Inside a robot's hull, a sliding plate carries the roller that tensions a drive belt. Your part clamps this plate once it is set.

The plate is 6 mm thick and 18 mm wide, and lies flat against the hull's wall. Two M5 screws come in from outside through fixed holes, one 16 mm above the other, and pass through the plate's 5.5 mm slot. They stand 7 mm proud of its inner face. Your part sits there and takes both.

At peak drive torque the belt pushes the plate along its slot with about 210 N. Nobody can get a spanner inside while the screws are tightened. The hull is dry, but it is opened in the field. Eighty a year.

Two loose nuts would spin, since nothing can hold them from inside. One bar with both threads cannot turn, because each screw stops it from rotating about the other.

The plate is gripped on two faces, but only the hull's wall surely holds it: the bar hangs on the screws, which can tilt and let it creep along with the plate. At a friction of 0.15 the clamp must press with 210 / 0.15 = 1,400 N, or 700 N a screw, which is little for an M5.

The bar is laser-cut from 5 mm 304 stainless sheet and tapped. That gives one diameter of thread, in a metal that does not rust and, with thread locker against galling, bears repeated tightening. The screws reach right through it.

It is 12 mm wide with round ends, 28 long. Over the 5.5 mm slot this leaves 3.25 mm of bearing on each side, and it stays within the plate's 18 mm.

CAD program (CadQuery, mm):

```python
"""Nut bar. Two screws from outside the hull draw it onto the belt slide"""

import cadquery as cq

BELT_SLIDE_SCREWS = [(0, -20), (0, -4)]

low, high = BELT_SLIDE_SCREWS
bar = (
    cq.Workplane("XY")
    .moveTo(0, (low[1] + high[1]) / 2)
    .slot2D(high[1] - low[1] + 2 * 6, 2 * 6, 90)
    .extrude(5)
    .faces(">Z")
    .workplane(origin=(0, 0, 0))
    .pushPoints(BELT_SLIDE_SCREWS)
    .hole(5)
)

result = bar
```
